Each joint of a robot arm ends in a flange that takes the gear's torque to the next housing. Distances run back from the face that meets that housing.

- Next housing: 134 mm across, with a 110 mm recess 3.2 mm deep, eight M5 screws on a 122 mm circle and one 4 mm dowel on the same circle, midway between two screws.
- Seal: its lip runs on an 80 mm diameter, 13.6 mm back. The fixed ring that holds it starts at 11.4 mm.
- Bearing inner ring: 70 mm bore, from 15.4 to 28.4 mm.
- Gear hub: enters the bearing from behind as far as 23.4 mm, and holds the ring's rear face with a lip 3 mm thick. Eight M8 screws of class 12.9 on a 41 mm circle come through it and reach to 7.4 mm.
- Cables pass on the axis in a grommet for an 18 mm hole in 1.6 mm sheet.
- Torque: 484 N m peak from the drive, 750 N m when the brake stops the arm. Air at −20 to +60 °C.
- 70 a year.

Everything here is round and has to run true, so the flange is turned from 7075-T6 and then drilled.

From front to back it steps down: a 109.9 mm spigot 3 mm long, a 134 mm rim 10.4 mm thick, an 80 mm land for the seal, and a 69.99 mm seat in the bearing. The rim stops 1 mm short of the fixed ring. The land is hard anodised, because a PTFE lip would wear bare aluminium. The seat ends 0.05 mm short of the hub, so the M8 screws nip the bearing's ring first. The ring can't take all of their 216 kN, which would shear the hub's 3 mm lip at 330 MPa: the lip gives, the gap closes, and most of the pull presses hub and flange together.

Those screws carry the torque by friction, which works at about their own 20.5 mm radius. There 484 N m is 23.6 kN; eight screws at 27 kN and 0.15 hold 32 kN. They have about 16 mm of thread in the aluminium.

A brake stop's 750 N m is 36.6 kN, so friction alone is 4 kN short and would let the flange slip on the hub. Two hardened dowels, 4 mm thick and 10 mm long, take the rest. They sit opposite each other on a 56 mm circle, midway between screws, with 5 mm of metal left to the bearing's seat. Each is pressed 6 mm into a 7 mm deep hole in the flange and stands 4 mm out. The hub's designer is asked for two holes to match, reamed to 4.05 mm and 5 mm deep, so that no dowel bottoms and holds the faces apart. The 86 N m that friction leaves is 3.1 kN there. Even if one dowel takes it all, that is 190 MPa on its hole in the hub, under half the yield of 7075-T6, of which the hub is made too. The play in the holes lets a brake stop turn the flange on the hub by 0.1° at most, so the joint is zeroed again after one.

The front is hollowed to 102 mm, leaving a 6 mm web between rim and core. At the centre it thins to 1.6 mm round the 18 mm hole for the grommet.

CAD program (OpenSCAD, mm):

```openscad
// Output flange. z runs back as in the brief, but from the bearing's rear face: the face that meets the next housing lies at z = -THROW.

$fn = 96;

THROW = 28.4;  // from the face that meets the next housing to the bearing's rear face
FLANGE_D = 134;
BOLT_R = 61;
BOLTS = 8;
BOLT_START = 22.5;
PILOT_D = 110;
PILOT_PLAY = 0.1;
PILOT_L = 3;
DOWEL_D = 4;
DOWEL_AT = 45;
PRESS = 0.02;  // a reamer this much under size holds an m6 dowel in aluminium
EDGE = 0.5;  // lead-in on turned edges
RING_T = 10;
GAP = 8;
XR_D = 70;
XR_B = 13;
NIP = 0.05;  // the seat ends this much short of the hub
OUTPUT_WEB = 6;  // thickness of the web
SEAL_D = 80;
CUP_BORE = 26;
CUP_SCREW_R = 20.5;
HUB_DOWELS = 2;  // midway between the hub's screws; they take what friction leaves of a brake stop
HUB_DOWEL_R = 28;
HUB_DOWEL_START = 22.5;
HUB_DOWEL_DEEP = 7;  // the 10 mm dowels are pressed in 6 and stand 4 out
HUB_Z = -5;
BOARD_T = 1.6;
GROMMET_HOLE = 18;
eps = 0.01;

function evenly(count, start = 0) = [for (k = [0 : count - 1]) start + k * 360 / count];

BOLT_ANGLES = evenly(BOLTS, BOLT_START);

function unit(v) = v / norm(v);

// Half section of a round piece from [diameter, z] points, counterclockwise; square outside corners are broken.
module section(points, edge = EDGE) {
    ring = [for (p = points) [p[0] / 2, p[1]]];
    n = len(ring);
    polygon([
        for (i = [0 : n - 1])
            let (
                here = ring[i],
                a = unit(here - ring[(i + n - 1) % n]),
                b = unit(ring[(i + 1) % n] - here),
                outside = a[0] * b[1] - a[1] * b[0] > 0
            )
            each outside ? [here - a * edge, here + b * edge] : [here]
    ]);
}

// Holes on a circle that go down from z.
module drill(r, angles, z, d, depth) {
    for (a = angles)
        rotate([0, 0, a])
            translate([r, 0, z - depth])
                cylinder(d = d, h = depth + eps);
}

back = -RING_T - GAP;
floor_z = back - OUTPUT_WEB;

difference() {
    rotate_extrude($fn = 360)
        section([
            [PILOT_D - 8, -THROW - PILOT_L],
            [PILOT_D - PILOT_PLAY, -THROW - PILOT_L],
            [PILOT_D - PILOT_PLAY, -THROW],
            [FLANGE_D, -THROW],
            [FLANGE_D, back],
            [SEAL_D, back],
            [SEAL_D, -XR_B],
            [XR_D - 0.01, -XR_B],
            [XR_D - 0.01, HUB_Z - NIP],
            [CUP_BORE, HUB_Z - NIP],
            [CUP_BORE, floor_z + BOARD_T],
            [GROMMET_HOLE, floor_z + BOARD_T],
            [GROMMET_HOLE, floor_z],
            [PILOT_D - 8, floor_z]
        ]);
    drill(BOLT_R, BOLT_ANGLES, back, 5, THROW);
    drill(BOLT_R, [DOWEL_AT], back, DOWEL_D - PRESS, THROW);
    drill(CUP_SCREW_R, evenly(BOLTS), 0, 8, THROW);
    drill(HUB_DOWEL_R, evenly(HUB_DOWELS, HUB_DOWEL_START), HUB_Z - NIP, DOWEL_D - PRESS, HUB_DOWEL_DEEP);
}
```
